The robot's vertical axis is an open channel, and this cover closes its front, leaving a slot at each side for the carriage's arms. Heights count from the channel's back face, widths from its middle.

- Channel lips: inner faces at ±47, height 44.
- Arms: from 39 to 46 on both sides. The carriage's plate reaches height 40, and the tool plate runs at 56.
- End plates, 8 thick, their outer faces 336 apart. Each has two M3 threads at ±14 in the middle of its thickness, with the mouth at height 49.5. The end plates will be cut to the cover's inner shape.

Nothing may support it between the ends. A hand may push on it with 50 N. Glue splashes reach it.

We need 200 a year; the cross axis has an opening of the same section, 684 long, on each of the 200 machines.

The cover has to span 320 mm between two moving parts, 40 and 56 mm high, without touching either. Flat 2.5 mm sheet would bend about 5 mm under a hand's push. I give it a shallow roof shape: a 40 mm flat, sloping flanks and a turned-down lip at each edge. The same wall then gives about 0.5 mm, and there are 3 mm between lip and carriage.

The flat's outside is at height 52, which leaves 4 mm to the tool plate. Its inside at 49.5 rests on the end plates. The width of 76 mm leaves 1 mm to each arm, so the slots stay narrow. The cover stands upright, so splashes run down along it and drip from its lower end.

Some 200 m a year in one section suits an extrusion in 6063. It is sawn to 336 mm, flush with the end plates, and needs only four 3.4 mm holes, 328 x 28 mm apart.

The part in CadQuery (millimetres):

```python
"""Z cover."""

import cadquery as cq

CLEAR = {3: 3.4, 4: 4.5, 5: 5.5, 6: 6.6, 8: 9}
END_T = 8
Z_CENTRES = 243
IDLER_END = 44
LIP_Z = 44
COVER_W, COVER_FLAT, COVER_Z, COVER_T, COVER_HOLE_Y = 76, 40, 52, 2.5, 14
Z_BED_TOP = 33


def both_sides(half):
    """An outline from its right half."""
    return half + [(-x, y) for x, y in reversed(half) if x]


def cover_section():
    w, f = COVER_W / 2, COVER_FLAT / 2
    return both_sides([(f, COVER_Z - COVER_T), (w - COVER_T, LIP_Z + 0.3), (w - COVER_T, LIP_Z - 1), (w, LIP_Z - 1), (w, LIP_Z + 2), (f, COVER_Z)])


Z_BED_END = Z_CENTRES + IDLER_END
Z_BED_L = Z_BED_TOP + Z_BED_END
length = Z_BED_L + 2 * END_T
hole_x = (Z_BED_L + END_T) / 2

result = (
    cq.Workplane("YZ")
    .workplane(offset=-length / 2)
    .polyline(cover_section())
    .close()
    .extrude(length)
    .edges("|X and >Z")
    .fillet(10)
    .edges("|X")
    .edges("<Y or >Y")
    .edges(">Z")
    .fillet(1.5)
    .edges("|X and <Z")
    .fillet(0.5)
    .faces(">Z")
    .workplane(origin=(0, 0, COVER_Z))
    .rarray(2 * hole_x, 2 * COVER_HOLE_Y, 2, 2)
    .hole(CLEAR[3], COVER_T)
)
```
